As a print head comes down, two wheels and two rollers on this part guide it into line with the shirt board below; a press has six, so 1800 are needed a year, for indoor use. The part stands on a 50 mm square tube with two M8 bolts 338 and 366 mm from the press's axis and an anvil bolt at 460 mm, and the head's own arm, 50 mm wide, comes to rest 44 mm above the tube and runs on outwards past the part, with a 5.6 mm fin beneath it that reaches from 360 to 392 mm and down to 16 mm above the tube. The head swings down about a pivot 170 mm from the press's axis and 59 mm above the tube. On M8 axles at 383 mm, the 50 mm wheels sit 66 mm above the tube and 0.6 mm clear of the arm's sides, and the 22 mm rollers sit 28 mm above it and must be set to 0.01 mm from the fin, against a side force of 40 N x 1114 / 383 = 116 N.

The side force should meet the sheet edgewise, so a 4 mm S235 upright stands across the tube. It is laser cut, folded to an L and painted.

The upright is a fork 128 mm wide. Its 60 mm gap leaves 5 mm on each side of the head's arm, and the gap's floor lies 4 mm below the arm. The fin hangs lower than that floor, but at rest ends 6 mm short of the upright, whose inner face is at 398 mm. On its way down it comes closer: its lower outer corner swings at √(222² + 43²) = 226.1 mm from the head's pivot, and the floor's inner edge lies √(228² + 19²) = 228.8 mm from it, which leaves 2.7 mm. Each prong is 34 mm wide, so 116 N at the wheel's height bends it edgewise by 116 x 26 / 771 = 4 MPa.

Cutting and folding cannot place a roller to 0.01 mm. All four axles therefore sit in level slots with 1.5 mm of travel each way: the rollers are pushed against the fin and then tightened.

The 78 mm foot points towards the press's axis, where the tube's two bolts are. Turned outwards, it would run into the anvil bolt.

The model, in FreeCAD:

```python
"""Gate bracket. A fork on a foot; x = 0 is its outer face, 402 mm from the press's axis, and z = 0 is the tube's top. The slots set the wheels to the head arm, and the rollers to its fin."""

import math

import FreeCAD as App
import Part
from FreeCAD import Vector

THICK = 4
HEAVY = 6
BEND_R = {THICK: 4, HEAVY: 8}  # inside
CLEAR = {8: 9, 10: 11, 12: 13.5}  # clearance holes
ARM = 50
GATE_X, GATE_W, GATE_GAP, GATE_SILL, GATE_FOOT = 402, 128, 60, 40, 78
GATE_BOLT_X = (338, 366)
WHEEL_D = 50
WHEEL_Z = 66
ROLLER_D = 22
ROLLER_Z = 28
WHEEL_PLAY, GATE_PLAY, GATE_SET = 0.6, 0.01, 1.5  # a side: the wheels only steer the arm in, the rollers alone locate it; their travel
HEAD_W = 50
FIN_T = 5.6
SIDES = (-1, 1)
WHEELS = [(s * ((HEAD_W + WHEEL_D) / 2 + WHEEL_PLAY), WHEEL_Z) for s in SIDES]
ROLLERS = [(s * ((FIN_T + ROLLER_D) / 2 + GATE_PLAY), ROLLER_Z) for s in SIDES]


def flange(start, end, up, height, t):
    """A square edge flange of sheet t. It leaves the plate's outer face along start-end; seen from up, the plate lies to the left."""
    run, inner, outer = end - start, BEND_R[t], BEND_R[t] + t
    away = run.cross(up).normalize()
    c = math.sqrt(0.5)

    def at(x, y):
        return start + away * x + up * y

    profile = Part.Wire([edge.toShape() for edge in (
        Part.Arc(at(0, 0), at(outer * c, outer - outer * c), at(outer, outer)),
        Part.LineSegment(at(outer, outer), at(outer, height)),
        Part.LineSegment(at(outer, height), at(inner, height)),
        Part.LineSegment(at(inner, height), at(inner, outer)),
        Part.Arc(at(inner, outer), at(inner * c, outer - inner * c), at(0, t)),
        Part.LineSegment(at(0, t), at(0, 0)),
    )])
    return Part.Face(profile).extrude(run)


def slot(y, z):
    """A slot through the plate, for a wheel's or a roller's bolt."""
    r, a, b = 8.5 / 2, y - GATE_SET, y + GATE_SET
    profile = Part.Wire([edge.toShape() for edge in (
        Part.LineSegment(Vector(0, a, z - r), Vector(0, b, z - r)),
        Part.Arc(Vector(0, b, z - r), Vector(0, b + r, z), Vector(0, b, z + r)),
        Part.LineSegment(Vector(0, b, z + r), Vector(0, a, z + r)),
        Part.Arc(Vector(0, a, z + r), Vector(0, a - r, z), Vector(0, a, z - r)),
    )])
    return Part.Face(profile).extrude(Vector(-THICK, 0, 0))


ear = (GATE_W - GATE_GAP) / 2
side, gap = GATE_W / 2, GATE_GAP / 2

# the fork
outline = Part.Wire([edge.toShape() for edge in (
    Part.LineSegment(Vector(0, -side, WHEEL_Z), Vector(0, -side, 2 * THICK)),
    Part.LineSegment(Vector(0, -side, 2 * THICK), Vector(0, side, 2 * THICK)),
    Part.LineSegment(Vector(0, side, 2 * THICK), Vector(0, side, WHEEL_Z)),
    Part.Arc(Vector(0, side, WHEEL_Z), Vector(0, side - ear / 2, WHEEL_Z + ear / 2), Vector(0, gap, WHEEL_Z)),
    Part.LineSegment(Vector(0, gap, WHEEL_Z), Vector(0, gap, GATE_SILL)),
    Part.LineSegment(Vector(0, gap, GATE_SILL), Vector(0, -gap, GATE_SILL)),
    Part.LineSegment(Vector(0, -gap, GATE_SILL), Vector(0, -gap, WHEEL_Z)),
    Part.Arc(Vector(0, -gap, WHEEL_Z), Vector(0, ear / 2 - side, WHEEL_Z + ear / 2), Vector(0, -side, WHEEL_Z)),
)])
part = Part.Face(outline).extrude(Vector(-THICK, 0, 0))
part = part.makeFillet(4, [
    e for e in part.Edges if abs(e.CenterOfMass.z - GATE_SILL) < 0.01 and abs(e.Length - THICK) < 0.01])
part = part.cut([slot(y, z) for y, z in WHEELS + ROLLERS])

# the foot
part = part.fuse(flange(Vector(0, side, 2 * THICK), Vector(0, -side, 2 * THICK), Vector(-1, 0, 0), GATE_FOOT, THICK)).removeSplitter()
part = part.makeChamfer((GATE_W - ARM) / 2, [
    e for e in part.Edges if abs(e.CenterOfMass.x + GATE_FOOT) < 0.01 and abs(e.Length - THICK) < 0.01])
part = part.cut([Part.makeCylinder(CLEAR[8] / 2, THICK, Vector(x - GATE_X, 0, 0)) for x in GATE_BOLT_X])

result = part
Part.show(result)
```
